The screws that hold a robot's elbow gearbox are tightened through a round opening, 173 mm across, in the upper end of its cast lower arm. This part closes that opening for normal running and comes off for service: round the opening is a machined face 225 mm across with six equally spaced M5 threads on a 202 mm circle, and a foam ring squeezed from 3 to 2 mm pushes back with about 0.03 N/mm². Dust and splashes reach it (IP54), nothing else loads it, and 300 a year are wanted.

Nothing passes through this cover, so it can be a plain disc. Laser-cut S235 sheet, tumbled and powder-coated, needs no tooling and no forming.

The disc is 224 mm across, just inside the machined face, so no edge stands out to catch on things. It laps the opening by 25 mm, wide enough for the foam ring and the screw holes together. Six screws stand 101 mm apart; over that span 2 mm steel bows by less than 0.3 mm against the foam, which leaves most of the 1 mm squeeze. The holes are 5.5 mm for M5.

The model, in CadQuery:

```python
"""Head cover."""

import cadquery as cq

CLEAR = {3: 3.4, 4: 4.5, 5: 5.5, 6: 6.6, 8: 9, 10: 11, 12: 13.5, 16: 17.5, 20: 22}
HEAD_OPENING = 176
COVER = 2

result = (
    cq.Workplane("XY")
    .circle((HEAD_OPENING + 48) / 2)
    .extrude(COVER)
    .faces(">Z")
    .workplane(origin=(0, 0, COVER))
    .polarArray((HEAD_OPENING + 26) / 2, 0, 360, 6)
    .hole(CLEAR[5])
)
```
